We need the base of a push-along toy van: it carries everything and takes the bumps. In mm, x is right, y forward, z up from the floor.

- Axles: 5 mm, at z 40, y −74 and 78. Wheels 80 across, 24 wide, centred at x ±80. Hub bosses end at x ±64.7. One bearing takes 171 N.
- Body: its rim, 187.6 wide, y −135.8 to 146.8, stands at z 49. Tongues hang to z 31: barbed, 36 x 1.8, outer faces at y −134.7 and 145.7, barb tops at z 35; plain, 40 x 2.8, at x ±93.7, y 0.
- 2.9 x 13 screws rise into kitchen bosses ending at (±40, −90, 67), through the cab floor's underside at (±40, 49, 85.2) and the dashboard's at (−43, 109, 104).
- Tail lamps, backs at (±66, −125.7, 72), need backing.

Ground clearance 15 mm; 60,000 a year.

A PP tray, injection moulded and open below, does this in one piece with 2.2 mm walls. Its deck at z 49 takes the body's rim. Slots let the tongues through, and two catches end at z 35.3, just above the barbs.

The wheel wells have a radius of 43 mm, 3 mm over the tyre. Their sides run straight down while the tyre curves away, so the gap grows to 6 mm at the lower lip. The crowns end at z 85.2, and the front ones carry the cab floor.

The bearing walls are about 2.8 mm thick: 171/(5 x 2.8) = 12 MPa. Pins on side slides form their 5.4 mm holes. The outer faces at x ±64 leave the hubs 0.7 mm a side.

Hollow towers rise to the screw points, each with a 2 mm top over the screw's head. Two fins back each lamp, with sloping tops that lead it past as the body comes down. Hollow bumpers reach y −142.5 and 153.5. The underside is at z 24.

The model, in CadQuery:

```python
"""Chassis."""

import math

import cadquery as cq

WALL, SKIN, DRAFT = 2.2, 2, 2  # walls of the shells and of the screw towers, degrees
GAP, PLAY = 0.3, 0.2  # between mouldings, and at the tongues' slots and catches
TYRE_D = 80
AXLE_Z, AXLES, ARCH_R = TYRE_D / 2, (-74, 78), 43
BEARING_X = 64
BEARING_D = 5.4
SILL = 49
BELT_STEP = 0.8
ROOF = 174
HALF, TAIL, CORNER_R, TAIL_BOW, NOSE_BOW = 93, -135, 25, 5, 10
SIDE_LEAN, TAIL_LEAN, SIDE_TAPER = 2.2, 3.5, 0.3
NOSE = {31: 147.5, SILL: 146, 67: 145, 85: 144, 103: 141, 121: 134, 139: 127.5, 157: 122.5, ROOF: 118}  # height: y of the front
LAMP_X = 66
LAMP_Y = -135
LAMP_Z = 72
LAMP_L = 6.9
BRIDGE_T = 2.4
FIN_X, FIN_LEAD = 4, 9  # two fins of the chassis then shut each lamp in
TAB_W = 36
TAB_T = 1.8
TAB_L = 14
GUIDE_W, GUIDE_T = 40, 2.8  # a plain tongue under each side finds the chassis first
UNDERSIDE, STEP, BUMPER = 24, 5.5, 7.5
OVERRIDER_X, OVERRIDER_W, PLATE_W, PLATE_H = 46.5, 14.5, 40, 20
CROSS_RIB_H = 18
CAB_Z = AXLE_Z + ARCH_R + WALL
DASH_Z = 106
SEAT_X = 43
COLUMN = (-SEAT_X, 109, DASH_Z)
CLEAR_D = 3.3
WELL_D = 7.5
FLOOR_SCREWS = [(x, -90, 67) for x in (-40, 40)]
CAB_SCREWS = [(x, 49, CAB_Z) for x in (-40, 40)]
COLUMN_SCREW = (*COLUMN[:2], DASH_Z - SKIN)
CHASSIS_SCREWS = [*FLOOR_SCREWS, *CAB_SCREWS, COLUMN_SCREW]
LAMP_BACK = LAMP_Y + LAMP_L + BRIDGE_T


def slope(degrees):
    return math.tan(math.radians(degrees))


def side(y, z):
    """x of the body's right side."""
    return HALF - y * slope(SIDE_TAPER) - (z - SILL) * slope(SIDE_LEAN)


def plan(z, inset=0, ends=None):
    """The body's outline at height z, drawn in by inset, or by ends at nose and tail."""
    ends = inset if ends is None else ends
    low = max(h for h in NOSE if h <= z and h < ROOF)
    high = min(h for h in NOSE if h > low)
    nose = NOSE[low] + (NOSE[high] - NOSE[low]) * (z - low) / (high - low) - ends
    tail = TAIL + (z - SILL) * slope(TAIL_LEAN) + ends
    (xr, yr), (xf, yf) = [(side(y, z) - inset, y) for y in (tail + TAIL_BOW, nose - NOSE_BOW)]
    return (
        cq.Sketch()
        .arc((-xr, yr), (0, tail), (xr, yr))
        .segment((xr, yr), (xf, yf))
        .arc((xf, yf), (0, nose), (-xf, yf))
        .segment((-xf, yf), (-xr, yr))
        .assemble()
        .vertices()
        .fillet(CORNER_R - inset)
    )


def band(z0, z1, inset):
    """A slice of the body's form between two heights."""
    upper = plan(z1, inset).moved(cq.Location((0, 0, z1 - z0)))
    return cq.Workplane(origin=(0, 0, z0)).placeSketch(plan(z0, inset), upper).loft(ruled=True)


def span(x0, x1, y0, y1, z0, z1):
    """A plain box between limits."""
    return cq.Workplane(origin=(x0, y0, z0)).box(x1 - x0, y1 - y0, z1 - z0, centered=False)


def drafted(outline, x, y, z0, z1, edge, angle):
    """The outline, set at x, y, z0 and drawn up or down to z1 with draft, its top edge rounded."""
    way = 1 if z1 > z0 else -1
    plane = cq.Plane(origin=(x, y, z0), xDir=(1, 0, 0), normal=(0, 0, way))
    block = cq.Workplane(plane).placeSketch(outline).extrude(abs(z1 - z0), taper=angle)
    return block.faces(">Z").edges().fillet(edge) if edge else block


def pad(x0, x1, y0, y1, z0, z1, r=0, edge=0, angle=DRAFT):
    """A drafted block with corners r."""
    outline = cq.Sketch().rect(x1 - x0, y1 - y0)
    if r:
        outline = outline.vertices().fillet(r)
    return drafted(outline, (x0 + x1) / 2, (y0 + y1) / 2, z0, z1, edge, angle)


def post(x, y, z0, z1, d, edge=0, angle=DRAFT):
    """A drafted round, d across at z0."""
    h = z1 - z0
    block = (
        cq.Workplane("XZ", origin=(x, y, z0))
        .polyline([(0, 0), (d / 2, 0), (d / 2 - h * slope(angle), h), (0, h)])
        .close()
        .revolve(360, (0, 0), (0, 1))
    )
    return block.faces(">Z").edges().fillet(edge) if edge else block


def within(oblong, by):
    x0, x1, y0, y1 = oblong
    return x0 + by, x1 - by, y0 + by, y1 - by


def screw_well(x, y, top, foot):
    """A hollow tower that takes a screw's head under its top: its outside and its bore."""
    wide = WELL_D + 2 * (top - foot) * slope(1)
    bore = post(x, y, foot, top - SKIN, wide, angle=1).union(screw_hole(x, y, top - SKIN))
    return post(x, y, foot, top, wide + 2 * SKIN, angle=1), bore


def screw_hole(x, y, z):
    return post(x, y, z, z + SKIN, CLEAR_D, angle=0)


def both(shape):
    return shape.mirror("YZ", union=True)


def on_rear(shape):
    """Turns a shape so that its x runs along the rear wall, its y up and its z outward."""
    return shape.rotate((0, 0, 0), (1, 0, 0), 90)


def put(place, shape):
    return cq.Workplane(obj=shape.val().moved(place))


TABS = [cq.Location((0, TAIL + GAP, SILL), (0, 0, 1), 180), cq.Location((0, NOSE[SILL] - GAP, SILL))]
GUIDES = [cq.Location((way * (HALF + BELT_STEP - 0.1), 0, SILL), (0, 0, 1), -way * 90) for way in (1, -1)]


def arches(r, x, lean):
    """The four wheel arches of radius r, outward from x, leaning by that angle."""
    foot = r + AXLE_Z * slope(lean)
    form = (
        cq.Workplane("YZ", origin=(x - 2, 0, 0))
        .moveTo(-r, AXLE_Z)
        .threePointArc((0, AXLE_Z + r), (r, AXLE_Z))
        .lineTo(foot, 0)
        .lineTo(-foot, 0)
        .close()
        .extrude(100)
    )
    leaning = [(x + (z - AXLE_Z) * slope(lean), z) for z in (-10, 100)]
    outward = cq.Workplane("XZ").polyline([*leaning, (200, 100), (200, -10)]).close().extrude(100, both=True)
    form = form.intersect(outward)
    rear, front = [form.translate((0, y, 0)) for y in AXLES]
    return both(rear.union(front))


WHEEL_WELLS = arches(ARCH_R, BEARING_X, 1)
TAB_SLOTS = [*[put(place, span(-TAB_W / 2 - GAP, TAB_W / 2 + GAP, -TAB_T - 1.2, PLAY, -WALL, 0)) for place in TABS],
             *[put(place, span(-GUIDE_W / 2 - 0.5, GUIDE_W / 2 + 0.5, -GUIDE_T - PLAY, PLAY, -WALL - 1, 0)) for place in GUIDES]]


def lamp_fin(x):
    """Backs a tail lamp. Its sloping top leads the lamp's bridge past as the body is lowered."""
    fin = pad(x - 1.1, x + 1.1, LAMP_BACK, LAMP_BACK + 26, SILL, LAMP_Z + 3 + FIN_LEAD, angle=0.6)
    lead = (
        cq.Workplane("YZ", origin=(x, LAMP_BACK, LAMP_Z + 3))
        .polyline([(-10 * slope(30), -10), (20 * slope(30), 20), (-10 * slope(30), 20)])
        .close()
        .extrude(5, both=True)
    )
    return fin.cut(lead)


def tray(inset):
    """The chassis' plain form with its bumpers, steps and overriders, drawn in by inset."""
    overrider = (OVERRIDER_X - OVERRIDER_W / 2, OVERRIDER_X + OVERRIDER_W / 2, TAIL - BUMPER - 3, TAIL + 0.4)
    form = drafted(plan(SILL, inset - STEP, inset - BUMPER), 0, 0, UNDERSIDE, SILL - inset, 4.2 - inset, 1.5)
    return form.union(both(pad(*within(overrider, inset), UNDERSIDE, SILL + 5 - inset, 5.3 - inset, 4 - inset)))


deck, back, well = SILL - WALL, BUMPER - TAIL, ARCH_R + WALL + 0.4
plate = (-PLATE_W / 2, PLATE_W / 2, UNDERSIDE + 0.5, UNDERSIDE + PLATE_H)
ribs = [y + way * (ARCH_R + WALL / 2) for y in AXLES for way in (-1, 1)]
wells, bores = zip(*[screw_well(*spot, deck) for spot in CHASSIS_SCREWS])

# bearing walls, cross ribs and the tabs' catches
hollow = tray(WALL)
for y in AXLES:
    hollow = hollow.cut(both(pad(BEARING_X - WALL - 0.7, 110, y - well, y + well, deck, UNDERSIDE, angle=0.7)))
for y in ribs:
    hollow = hollow.cut(pad(-BEARING_X, BEARING_X, y - 0.9, y + 0.9, deck, deck - CROSS_RIB_H, angle=0.7))
for place in TABS:
    hollow = hollow.cut(put(place, pad(-TAB_W / 2, TAB_W / 2, PLAY, PLAY + 1.5, -WALL, GAP - TAB_L, angle=0.6)))

chassis = tray(0)
chassis = chassis.union(arches(ARCH_R + WALL, BEARING_X - WALL, 1).intersect(band(SILL, CAB_Z + 1, WALL + GAP)))
for x in (LAMP_X - FIN_X, LAMP_X + FIN_X):
    chassis = chassis.union(both(lamp_fin(x)))

# number plate with its border and four rivets
chassis = chassis.union(on_rear(pad(*plate, back - 2, back + 1.1, 2, 0.6)))
chassis = chassis.cut(on_rear(pad(*within(plate, 2), back + 2, back + 0.5, 1)))
for x in within(plate, 5)[:2]:
    for z in within(plate, 5)[2:]:
        chassis = chassis.union(on_rear(post(x, z, back, back + 1.4, 3, 0.7)))

chassis = chassis.cut(hollow)
for tower in wells:
    chassis = chassis.union(tower)
for tool in (WHEEL_WELLS, *TAB_SLOTS, *bores):
    chassis = chassis.cut(tool)
axles = (
    cq.Workplane("YZ", origin=(-HALF, 0, 0))
    .pushPoints([(y, AXLE_Z) for y in AXLES])
    .circle(BEARING_D / 2)
    .extrude(2 * HALF)
)
chassis = chassis.cut(axles)

result = chassis
```
